Please design the rear cover of an air-cooled spindle. It guards the fan and turns its air into the housing.

Datum: the housing's rear face, on the axis; distances run rearward.
- Housing: 77 wide, 93 high. Air enters four ducts in its corners, 21 to 36 sideways from the axis. Two M4 threads, 12.5 deep, lie 40 above and 40 below the axis.
- Rear bearing seat: on the housing's rear face, a disc 69 across and 5 thick. Its four ears, 6 in radius, are centred 15 sideways and 35 above or below the axis; the heads of their M5 screws end at 10.
- Router plate: flush with the housing's underside; the cover must not touch it.
- Fan: 66 across, 24,000 rpm, throws air outward. Its blades end at 28, its screw's head at 41.4.

Fingers must not reach the blades (ISO 13857: slots up to 8 wide need 20 mm). Room ends at 55. The shop is dusty, and the cover comes off for cleaning. 4,000 a year.

One moulding in PA6-GF30 forms the hood, grille and air inlet together, with drafted walls and no undercuts. Hood and grille are about 2.5 thick; the inlet's ring thins from 1.4 to 1.1, and the posts' walls to 1.2 at the housing.

The grille's face stands at 48, which is 20 behind the blades, and its slots are at most 7.5 wide. A raised bezel takes the total to 49.8.

A fan in an open box would stir its own air round. An inner ring of 51.4 bore therefore runs from the grille to 1.5 mm short of the blades: air enters in the middle, leaves at the rim, and has only the corner ducts to go to.

The hood is 77 x 92, so it stays 0.5 above the router's plate. Its rear edges are domed.

Two posts carry the M4 x 45 screws. Their heads seat at 37 in counterbores, which leaves 8 mm of thread in the housing. The posts stand on the centreline, between the ducts, where they cover none of them.

The model, in CadQuery:

```python
"""Fan cover. The housing's rear face is z = 0, and rearward is -z; y is up."""

import math

import cadquery as cq

CLEAR = {3: 3.4, 4: 4.5, 5: 5.5}  # clearance holes
WIDTH = 77
HEIGHT = 93
EDGE = 2.5
FAN_AT = -15
FAN_T = 3
BLADE_H = 10
COVER_L, COVER_WALL, COVER_DRAFT = 48, 2.5, 1
COVER_H = HEIGHT - 1  # its rim stays clear of the machine's plate
DOME_R, DOME_CENTRE = 83, 28.6
BEZEL_OD, BEZEL_ID, BEZEL_H = 64, 54, 1.8
GRILLE_D, GRILLE_RING, GRILLE_HUB, GRILLE_EYE = 51, 34, 15, 7.5
GRILLE_BARS, GRILLE_BAR, GRILLE_PITCH = 4, 3, 10.5
COVER_SCREWS, COVER_SEAT, COVER_SINK = [(0, -40), (0, 40)], 37, 8
COVER_BOSS = 7.6
INLET_D, INLET_T, INLET_END = GRILLE_D + 0.4, 1.5, FAN_AT - FAN_T - BLADE_H - 1.5  # a ring leads the air to the blades


def turned(outline):
    """Revolves an outline of (diameter, z) about z."""
    return (
        cq.Workplane("XZ")
        .polyline([(d / 2, z) for d, z in outline])
        .close()
        .revolve(360, (0, 0, 0), (0, 1, 0))
    )


def chamfered(width, height, edge):
    return cq.Sketch().rect(width, height).vertices().chamfer(edge).reset()


def cover_form(inset=0):
    """The cover's outside, or with an inset the room in it."""
    dome = (
        cq.Workplane("XY")
        .sphere(DOME_R - inset)
        .rotate((0, 0, 0), (0, 1, 0), -90)
        .translate((0, 0, DOME_CENTRE))
    )
    return (
        cq.Workplane("XY")
        .placeSketch(chamfered(WIDTH - 2 * inset, COVER_H - 2 * inset, EDGE - inset / 2))
        .extrude(inset - COVER_L, taper=COVER_DRAFT)
        .intersect(dome)
        .faces("%SPHERE")
        .edges("not <Z")
        .fillet(1)
    )


def cover_room():
    room = cover_form(COVER_WALL)
    length = COVER_SCREWS[1][1] / 5
    for start, d in ((0, COVER_BOSS), (COVER_WALL - COVER_SEAT, COVER_SINK + 3.5)):
        end_d = d + 2 * COVER_L * math.tan(math.radians(0.6))
        for x, y in COVER_SCREWS:
            boss = (
                cq.Workplane("XY", origin=(x, y * 1.1, start))
                .slot2D(length + d, d, 90)
                .workplane(offset=-COVER_L)
                .slot2D(length + end_d, end_d, 90)
                .loft()
            )
            room = room.cut(boss)
    inlet = turned([(INLET_D, -COVER_L), (INLET_D + 2 * INLET_T, -COVER_L), (INLET_D + 2 * INLET_T - 0.4, INLET_END), (INLET_D + 0.4, INLET_END)])
    return room.cut(inlet)


def cover_openings():
    """The grille's windows and the screws' counterbores."""
    grille = (
        cq.Sketch()
        .circle(GRILLE_D / 2)
        .circle((GRILLE_RING + GRILLE_BAR) / 2, mode="s")
        .circle((GRILLE_RING - GRILLE_BAR) / 2)
        .circle(GRILLE_HUB / 2, mode="s")
        .rarray(1, GRILLE_PITCH, 1, GRILLE_BARS)
        .rect(BEZEL_ID, GRILLE_BAR, mode="s")
        .reset()
        .circle(GRILLE_EYE / 2)
        .clean()
    )
    windows = (
        cq.Workplane("XY", origin=(0, 0, -COVER_L))
        .placeSketch(grille)
        .extrude(COVER_WALL, taper=3)
    )
    counterbores = (
        cq.Workplane("XY", origin=(0, 0, -COVER_SEAT))
        .pushPoints(COVER_SCREWS)
        .circle(COVER_SINK / 2 - 0.2)
        .extrude(COVER_SEAT - COVER_L, taper=-1.5)
    )
    return windows.union(counterbores)


def cover_outside():
    bezel = turned([(BEZEL_ID, -COVER_L), (BEZEL_ID + 0.4, -COVER_L - BEZEL_H), (BEZEL_OD - 0.4, -COVER_L - BEZEL_H), (BEZEL_OD, 1 - COVER_L), (BEZEL_ID, 1 - COVER_L)])
    return cover_form().union(bezel)


def cored_holes(places, depth, taper):
    """Clearance holes for M4 that widen from the screws' seats toward z = 0."""
    return (
        cq.Workplane("XY", origin=(0, 0, depth))
        .pushPoints(places)
        .circle(CLEAR[4] / 2)
        .extrude(-depth, taper=-taper)
    )


def cover_inside():
    return cover_room().union(cored_holes(COVER_SCREWS, -COVER_SEAT, 0.5))


result = cover_outside().cut(cover_inside()).cut(cover_openings())
```
